In each joint drive of a walking exoskeleton, this part holds the outer ring of a crossed roller bearing in its housing, whatever the bearing's exact width. Measured from the free face of that ring (66 mm outside, to be touched only outside 61 mm diameter), the housing offers an M68 × 1 internal thread from 1.5 to 6.5 mm, a turning hub of 55 mm diameter passes through the middle, and a flexing gear diaphragm begins at 6.3 mm. A hard push-off tilts the bearing with up to 75 N m; the space is greased and closed, and 120 are needed a year.

The part must push on the outer ring alone and take up any width tolerance, so I make it a ring screw that bears directly on the bearing.

It is turned from 7075 tube with an M68 × 1 thread. At 5.5 mm long it ends 0.8 mm short of the diaphragm and still overlaps the housing's thread by 4 mm, chamfer included. The tilt of 75 N m lifts one side of the ring with about 2 × 75 / (π × 0.032) = 1,500 N, which is little for a thread of this diameter. But it comes back at every step, and 0.8 of a turn would bring the sleeve against the diaphragm. So the thread is degreased and goes in with medium locking compound, before the space is greased.

The first millimetre is bored to 61 mm, so the inner ring and the seal stay free. Above that the bore narrows to 58 mm, 1.5 mm clear of the hub all round. This leaves enough land for four 2 mm holes, 1.8 mm deep, in the outer face. A pin spanner turns the sleeve by them, as nothing may stand proud under the diaphragm.

CAD program (OpenSCAD, mm):

```openscad
// Clamp sleeve. The free face of the bearing's outer ring is z = 14, and +Z points to the diaphragm.

$fn = 192;
eps = 0.01;

BEARING_Z = [6, 14];
INNER_LAND = 55;  // its shoulder diameters
OUTER_LAND = 61;
SLEEVE_D = 68;
SLEEVE_TOP = 19.5;
SPANNER_D = 2;
SPANNER_DEPTH = 1.8;

SLEEVE_BORE = INNER_LAND + 3;
OUTER_CHAMFER = 0.7;
INNER_CHAMFER = 0.3;

// A drilled hole down from z = 0, with the drill's point.
module blind(d, depth) {
    rotate_extrude()
        polygon([
            [0, eps], [d / 2, eps],
            [d / 2, -depth], [0, -depth - 0.18 * d]
        ]);
}

// Half section (radius, z)
module sleeve_section() {
    bottom = BEARING_Z[1];
    polygon([
        [OUTER_LAND / 2, bottom + INNER_CHAMFER],
        [OUTER_LAND / 2 + INNER_CHAMFER, bottom],
        [SLEEVE_D / 2 - OUTER_CHAMFER, bottom],
        [SLEEVE_D / 2, bottom + OUTER_CHAMFER],
        [SLEEVE_D / 2, SLEEVE_TOP - OUTER_CHAMFER],
        [SLEEVE_D / 2 - OUTER_CHAMFER, SLEEVE_TOP],
        [SLEEVE_BORE / 2 + INNER_CHAMFER, SLEEVE_TOP],
        [SLEEVE_BORE / 2, SLEEVE_TOP - INNER_CHAMFER],
        [SLEEVE_BORE / 2, bottom + 1],
        [OUTER_LAND / 2, bottom + 1]
    ]);
}

difference() {
    rotate_extrude()
        sleeve_section();

    for (a = [0:90:270])
        rotate([0, 0, a])
            translate([0, SLEEVE_BORE / 2 + 2.2, SLEEVE_TOP])
                blind(SPANNER_D, SPANNER_DEPTH);
}
```
